This anvil supports a terminal's conductor barrel while a crimper curls it from above. A crimp takes 8 kN, and a jam 15 kN must leave no permanent set. 600 a year; dry, greased.

Heights count from the base plate it stands on, depths rearward from the stripper plate in front of it.

- It sits in a channel 32 mm wide. Two M5 screws cross at height 13.5, 10.5 mm each side of centre. With them out, it must come out forwards.
- The strip slides in from the rear with its underside at height 30, and the crimped terminal must stay straight.
- The crimper covers depths 0.29 to 3.79. At its lowest normal setting its legs are 2.8 mm apart at height 30.8, open 3 degrees a side down to 28.7, then flare to 9.2 mm at 24.2.
- A terminal rest stands behind, with a 4.5 mm hole on the centreline at height 6. A hold-down needs that rest from depth 5.2 onward.

The nose must fit between the crimper's legs and still carry a jam. At 2.75 mm wide it has about 0.05 mm a side. Over the crimper's 3.5 mm, 15 kN gives 15,000/(2.75 × 3.5) = 1,560 MPa. That calls for D2 hardened to 60 HRC, good for roughly 2,000. The hardened plate is ground and the profile wire-cut.

- **Flanks:** the nose is parallel for only 0.85 mm, then widens on 9 mm radii into a foot 31.97 mm wide. It is a stub, not a slender column, and the flare of the legs clears it.
- **Nest:** a hollow 0.35 mm deep centres the barrel. Its floor is at height 30, level with the strip, so the terminal is not bent.
- **Thickness:** 4.5 mm covers the crimper and leaves 0.7 mm behind it for a ramp. The ramp starts 0.1 mm below the strip and leads the next barrel into the nest.
- **Removal:** the close fit leaves nothing to grip. A plain 4.5 mm hole for a hook would fail: the hole behind is in line and just as wide, so the hook would find no edge to catch. The anvil has an M5 thread instead, drilled 4.2 mm and tapped right through before hardening; one of the two screws just taken out then draws the anvil forwards.

The model, in CadQuery:

```python
"""Conductor anvil. The brief's heights start at z = 7, the top of the base plate."""

import cadquery as cq

GROUND_FIT = 0.03
CLEAR = {3: 3.4, 4: 4.5, 5: 5.5, 6: 6.6}
BASE_T = 7
WAY_X = 16
COND_W = 2.8
NEST = 0.35
STRIP_Z, SHOULDER_Z, FLANK_R = 37, 27.5, 9
DIE_W = 2 * WAY_X - GROUND_FIT
ANVIL_T = 4.5
HORN_RAMP = 0.7
DIE_SCREWS, PULL_HOLE_Z, PULL_HOLE_D = [(x, 20.5) for x in (-10.5, 10.5)], 13, 4.2  # tapped M5, drawn as drilled

nose = COND_W - 0.05
thickness = ANVIL_T
nest = NEST
ramp = HORN_RAMP

half, top = DIE_W / 2, STRIP_Z + nest
body = (
    cq.Workplane("XZ")
    .polyline([
        (half, BASE_T), (half, SHOULDER_Z), (nose / 2, SHOULDER_Z), (nose / 2, top),
        (-nose / 2, top), (-nose / 2, SHOULDER_Z), (-half, SHOULDER_Z), (-half, BASE_T),
    ])
    .close()
    .extrude(-thickness)
)
body = body.edges("|Y").edges("<X or >X").fillet(0.5)
flanks = cq.selectors.BoxSelector(
    (-nose, 0, SHOULDER_Z - 1), (nose, thickness, SHOULDER_Z + 1)
)
body = body.edges("|Y").edges(flanks).fillet(FLANK_R)

r = ((nose / 2 - 0.2) ** 2 + nest ** 2) / (2 * nest)
body = body.cut(
    cq.Workplane("XZ").center(0, STRIP_Z + r).circle(r).extrude(-thickness)
)

# leads the next terminal into the nest
body = body.cut(
    cq.Workplane("YZ")
    .polyline([(thickness, STRIP_Z - 0.1), (thickness, top), (thickness - ramp, top)])
    .close()
    .extrude(half, both=True)
)

screws = cq.Workplane("XZ").pushPoints(DIE_SCREWS).circle(CLEAR[5] / 2).extrude(-thickness)
pull_hole = cq.Workplane("XZ").center(0, PULL_HOLE_Z).circle(PULL_HOLE_D / 2).extrude(-thickness)

result = body.cut(screws).cut(pull_hole)
```
